This part stays on a robot's flange and lets a heavy tool come off quickly. 100 a year.

Datum: the flange's face and axis; positions are (across, up).
- Flange (ISO 9409-1-50-4-M6): recess 31.5; four M6 threads, 10 deep, on a 50 circle at 45°; a 6 mm pin at (0, 25), standing out 5. Behind the face the flange is 89 across.
- In the recess a socket, 26 across, ends 4.2 below the face; its neck, 15 across, ends level.
- Tool: a flat plate, 64 wide (84 in the middle) and 134 high, 27.24 in front of the datum. M5 threads at (±21, -45), (±9.5, -52) and (±15, 48); holes for 4 mm dowels at (±18, -34). A plug 26 across stands on its middle. Screw tips stand out 0.24 at (±8.5, -20) and (±23, 46).

The tool's screws must be reached from the robot's side. A closing wrist brake loads the part with 80 N m.

The two screw patterns lie at different depths, so the part is a thick boss with a thin plate at its front. I mill it from a block of 6061-T6 in two set-ups.

The boss, 84 across, takes the flange's screws. Their heads sink 11.2 into it, below the tool's face, and 25 mm screws reach 9 into the flange. The plate is 5.2 thick and stands 22 in front of the flange. All six tool screws lie outside the flange's 89, so a straight key reaches them past it. With 80 N m on screws 97 apart, the plate bends at the boss's edge with about 25 MPa.

A spigot of 31.46, 4 deep, centres the part and stops 0.2 short of the socket. A bore of 27 passes the plug. Two 4 mm dowels, pressed 7 deep where the boss backs the plate, guide the tool on before the plug mates. Four shallow holes clear the screw tips.

The part in CadQuery (millimetres):

```python
"""Adapter."""

import cadquery as cq

CLEAR = {2.5: 2.9, 3: 3.4, 4: 4.5, 5: 5.5, 6: 6.6, 8: 9, 10: 11}
SLIP = 0.04  # play of a pilot, on the diameter
EAST = 1
WEST = -1


def both(v, middle=0):
    return middle - v, middle + v


def blind_hole(spot, way, d, depth):
    """A blind hole along X, which goes on to the drill's point."""
    return (
        cq.Workplane("XY", origin=spot)
        .polyline([(0, 0), (0, d / 2), (way * depth, d / 2), (way * (depth + 0.3 * d), 0)])
        .close()
        .revolve(360, (0, 0), (1, 0))
    )


ISO_SPIGOT, ISO_RECESS, ISO_BOLTS = 63, 31.5, 50  # ISO 9409-1-50-4-M6
ADAPTER_T, ADAPTER_PLATE, ADAPTER_BOSS, ADAPTER_HALF, ADAPTER_NECK = 32, 10, 84, 67, 7
BACK_T = 4.76
ADAPTER_BORE = 27
ADAPTER_FACE, TOP_SCREWS = ADAPTER_T - BACK_T, [(y, 48) for y in both(15)]
SHELL_HALF = 32
CASE_SCREWS = [(side * y, z) for y, z in ((21, -45), (9.5, -52)) for side in (-1, 1)]
CASE_DOWELS = [(y, -34) for y in both(18)]
TOOL_BOARD_Y = 27
TOOL_BOARD_Z = (-24, 50)
TOOL_BOARD_IN = 4
TOOL_BOARD_FEET = 8.5


def tool_board_spots():
    """The lower two stand between the flange's bolts."""
    rows = (TOOL_BOARD_FEET, TOOL_BOARD_Z[0] + TOOL_BOARD_IN), (TOOL_BOARD_Y - TOOL_BOARD_IN, TOOL_BOARD_Z[1] - TOOL_BOARD_IN)
    return [(side * y, z) for side in (-1, 1) for y, z in rows]


back = ADAPTER_T - ADAPTER_PLATE
face = cq.Workplane("YZ", origin=(ADAPTER_FACE, 0, 0))

# The outline of this part's plate, which the tool's plate shares.
plate = (
    cq.Workplane("YZ", origin=(back, 0, 0))
    .rect(2 * SHELL_HALF, 2 * ADAPTER_HALF)
    .extrude(ADAPTER_FACE - back)
    .edges("|X")
    .fillet(14)
    .union(cq.Workplane("YZ", origin=(back, 0, 0)).circle(ADAPTER_BOSS / 2).extrude(ADAPTER_FACE - back))
    .edges("|X")
    .filter(lambda e: 1 < abs(e.Center().z) < ADAPTER_BOSS / 2)
    .fillet(10)
)

boss = cq.Workplane("YZ", origin=(ADAPTER_NECK, 0, 0)).circle(ADAPTER_BOSS / 2).extrude(ADAPTER_FACE - ADAPTER_NECK)
neck = cq.Workplane("YZ").circle((ISO_SPIGOT + 5) / 2).extrude(ADAPTER_NECK)
pilot = cq.Workplane("YZ").circle((ISO_RECESS - SLIP) / 2).extrude(-4)

part = (
    plate.union(boss)
    .union(neck)
    .union(pilot)
    .copyWorkplane(face)
    .circle(ADAPTER_BORE / 2)
    .cutThruAll()
    .copyWorkplane(face)
    .polarArray(ISO_BOLTS / 2, 45, 360, 4)
    .cboreHole(CLEAR[6], 11, ADAPTER_FACE - 16)
    .copyWorkplane(face)
    .pushPoints(CASE_SCREWS + TOP_SCREWS)
    .hole(CLEAR[5], ADAPTER_FACE - back)
    .copyWorkplane(face)
    .pushPoints(tool_board_spots())
    .circle(4 / 2)
    .cutBlind(-1)  # room for the tool's screw tips
)

part = part.cut(blind_hole((0, 0, ISO_BOLTS / 2), EAST, 6.03, 7))
for y, z in CASE_DOWELS:
    part = part.cut(blind_hole((ADAPTER_FACE, y, z), WEST, 4, 7))

result = part
```
